A drone's tilting camera hangs in a yoke on four soft dampers, and something must hold those dampers to the body. Take the middle of the tilt axis as datum, with distances behind it, sideways and up. The yoke's back is 17.5 mm behind the axis and the frame's posts end at 23.5 mm, so everything fits between. The posts have pilot holes for M1.6 screws at ±13.8 sideways, 10.4 down, and at ±9, 23.3 up. The dampers sit at ±10, 1 down and 13.5 up; each has a groove 3 mm across and 1.5 mm long behind a 6 mm barrel that starts 17.5 mm behind the axis and is 4.5 mm long. Cables pass on both sides at ±18.8, and two of the frame's other posts, 4.8 mm thick here, run on forward past this place at ±18.1, 18.8 up. Camera and yoke weigh about 40 g and pull with 1.4 N at full thrust. One per aircraft, 200,000 a year, in dry air.

With 1.4 N on four dampers, strength is no issue; the plate only has to stay flat and stiff beside soft silicone. Glass-filled nylon does that as a simple moulding in two halves, with no machining.

The damper's groove sets the thickness at 1.5 mm, and the plate lies flat on the posts, from 22 to 23.5 mm behind the axis. Its holes are 3 mm, the size of the groove, so each damper's head is pulled through and snaps in. The outline is 34.4 mm wide, which leaves the cables more than 1 mm on each side, and it narrows toward the top, where it clears the two long posts by 0.5 mm.

The two lower screw heads lie in collars 1 mm high. A 24 x 7 mm opening lies between the damper rows, and a shallow pad stands on the front near the lower edge.

The model, in OpenSCAD:

```openscad
// Gimbal bracket. x runs sideways, y backward and z up; the middle of the tilt axis lies at y = TILT_U, z = TILT_W.

$fn = 96;
eps = 0.01;

M16_HEAD = 2.8;
M16_CLEAR = 1.8;
TILT_U = -89.5;
TILT_W = 49.7;
BRACKET_U = [22, 23.5];
DAMPERS = [for (x = [-10, 10], w = [-1, 13.5]) [x, w]];
BRACKET_SCREWS = [for (s = [-1, 1], p = [[13.8, 39.3], [9, 73]]) [s * p[0], p[1]]];
DAMPER_NECK = 3;

u0 = TILT_U + BRACKET_U[0];
u1 = TILT_U + BRACKET_U[1];
thickness = u1 - u0;

function unit(v) = v / norm(v);

// A counterclockwise polygon (a, b, corner radius) with rounded corners, moved inward.
function outline(corners, inset = 0) =
    let (n = len(corners), points = [for (c = corners) [c[0], c[1]]])
    [for (k = [0 : n - 1])
        let (
            p = points[k],
            d0 = unit(p - points[(k + n - 1) % n]),
            d1 = unit(points[(k + 1) % n] - p),
            n0 = [d0[1], -d0[0]],
            n1 = [d1[1], -d1[0]],
            turn = atan2(cross(d0, d1), d0 * d1),
            radius = sign(turn) * corners[k][2],  // negative in inner corners
            middle = p - (n0 + n1) * radius / (1 + n0 * n1),
            start = atan2(n0[1], n0[0]),
            steps = ceil(abs(turn) * $fn / 360)
        )
        for (i = [0 : steps])
            let (a = start + turn * i / steps)
            middle + (radius - inset) * [cos(a), sin(a)]
    ];

// A symmetric polygon from its right half.
function both_sides(half) = concat(
    half,
    [for (i = [len(half) - 1 : -1 : 0]) [-half[i][0], half[i][1], half[i][2]]]
);

// The polygon drawn up from z = 0, with its top moved inward for draft.
module drafted_prism(corners, height, inset) {
    bottom = outline(corners);
    top = outline(corners, inset);
    n = len(bottom);
    polyhedron(
        points = concat(
            [for (p = bottom) [p[0], p[1], 0]],
            [for (p = top) [p[0], p[1], height]]
        ),
        faces = concat(
            [[for (i = [0 : n - 1]) i]],
            [[for (i = [n - 1 : -1 : 0]) n + i]],
            [for (i = [0 : n - 1]) [i, n + i, n + (i + 1) % n]],
            [for (i = [0 : n - 1]) [i, n + (i + 1) % n, (i + 1) % n]]
        )
    );
}

module rect(a0, a1, b0, b1, radius) {
    translate([a0 + radius, b0 + radius])
        offset(r = radius)
            square([a1 - a0 - 2 * radius, b1 - b0 - 2 * radius]);
}

// A tapered ring around a screw head, standing on z = 0 and sunk 0.1 into the plate.
module collar() {
    rotate_extrude()
        polygon([
            [5.8 / 2, -0.1],
            [5.4 / 2, 1],
            [(M16_HEAD + 0.7) / 2, 1],
            [(M16_HEAD + 0.26) / 2, -0.1]
        ]);
}

module openings() {
    for (d = DAMPERS)
        translate([d[0], TILT_W + d[1]])
            circle(d = DAMPER_NECK);
    for (s = BRACKET_SCREWS)
        translate(s)
            circle(d = M16_CLEAR);
    translate([0, TILT_W + 6])
        rect(-12, 12, -3.5, 3.5, 2);
}

// Drawn from the back face toward the front.
module bracket() {
    difference() {
        union() {
            drafted_prism(
                both_sides([[17.2, 33, 2], [17.2, 63, 1], [15.2, 65.4, 1], [15.2, 72.4, 1], [11.6, 76.2, 1]]),
                thickness, 0.03
            );
            // shallow pad on the front
            translate([0, 0, thickness - 0.1])
                linear_extrude(height = 0.7)
                    rect(-9.6, 2.6, 37, 44, 0.8);
            // the lower screws lie in collars
            for (s = BRACKET_SCREWS)
                if (s[1] < TILT_W)
                    translate([s[0], s[1], thickness])
                        collar();
        }
        translate([0, 0, -eps])
            linear_extrude(height = thickness + 2 * eps)
                openings();
    }
}

translate([0, u1, 0])
    rotate([90, 0, 0])
        bracket();
```
